Jointers crimp this part on a stranded 2/0 AWG aluminium conductor, 10.6 mm across, to bring 200 A, and 10 kA for 10 cycles, into a cable connector. Its other end is friction-welded to a copper head 15.875 mm across, and the joint is pushed up a 15.5 mm rubber bore that must grip it. A conductive cage round the bore ends 73 mm from the weld and has to cover at least 15 mm of cable insulation beyond this part; 100,000 a year go into damp cabinets.

Aluminium strands in a damp cabinet are best crimped in aluminium, and conductor grade 1350 is soft enough to close on them. The outside matches the head at 15.875 mm, so bar of that size is used and the rubber bore grips both alike.

The slug is welded solid and over length, since friction welding burns some of it away. Then the flash is turned off, and the end is faced and drilled. That leaves the bore dry, and aluminium's oxide film insulates, so a dry crimp would run hot in time. Before the lug is shipped, the bore is therefore cleaned, charged with oxide-inhibiting compound and closed with a plastic cap, which keeps the compound in and dirt out. The jointer takes off the cap, brushes the strands just before they go in, and after crimping wipes away the compound that was squeezed out, so that none is carried into the rubber bore.

The finished length is 54 mm, which leaves 19 mm of cage over the cable's insulation. The bore is 11.1 mm, 0.5 mm over the conductor, and 46 mm deep, with a 0.6 mm chamfer to gather the strands. About 6 mm of solid metal remains between the drill's point and the weld.

The wall has 101 mm², or 2.0 A/mm² at 200 A. The fault warms it by (10,000/101)² × 0.167 × 3.6×10⁻⁵ / 0.0024 = about 25 K.

The part in build123d (millimetres):

```python
"""Lug barrel."""

from math import radians, tan
from build123d import *

LUG_D = 15.875
CRIMP_LONG, CRIMP_BORE, CRIMP_DEEP, CRIMP_MOUTH = 54, 11.1, 46, 0.6
UPRIGHT = Plane.ZX
STANDING = (Align.CENTER, Align.CENTER, Align.MIN)


def revolved(*outline, about=Plane.XY):
    """A round solid from points (along, radius) or (along, radius, corner radius), closed on its axis."""
    points = [(outline[0][0], 0), *outline, (outline[-1][0], 0)]
    with BuildPart() as body:
        with BuildSketch(about) as section:
            Polygon(*dict.fromkeys(p[:2] for p in points), align=None)
            for along, radius, corner in (p for p in points if len(p) == 3):
                fillet(section.vertices().sort_by_distance((along, radius, 0))[0], corner)
        revolve(axis=Axis(about.origin, about.x_dir))
    return body.part


def drill_point(d):
    """The depth of a 140 degree drill's point."""
    return d / 2 * tan(radians(20))


floor, r = CRIMP_LONG - CRIMP_DEEP, CRIMP_BORE / 2  # the bore is shipped charged with oxide inhibitor and capped
with BuildPart() as barrel:
    Cylinder(LUG_D / 2, CRIMP_LONG, align=STANDING)
    add(revolved((floor - drill_point(CRIMP_BORE), 0), (floor, r), (CRIMP_LONG - CRIMP_MOUTH, r), (CRIMP_LONG, r + CRIMP_MOUTH),
                 about=UPRIGHT), mode=Mode.SUBTRACT)

result = barrel.part
```
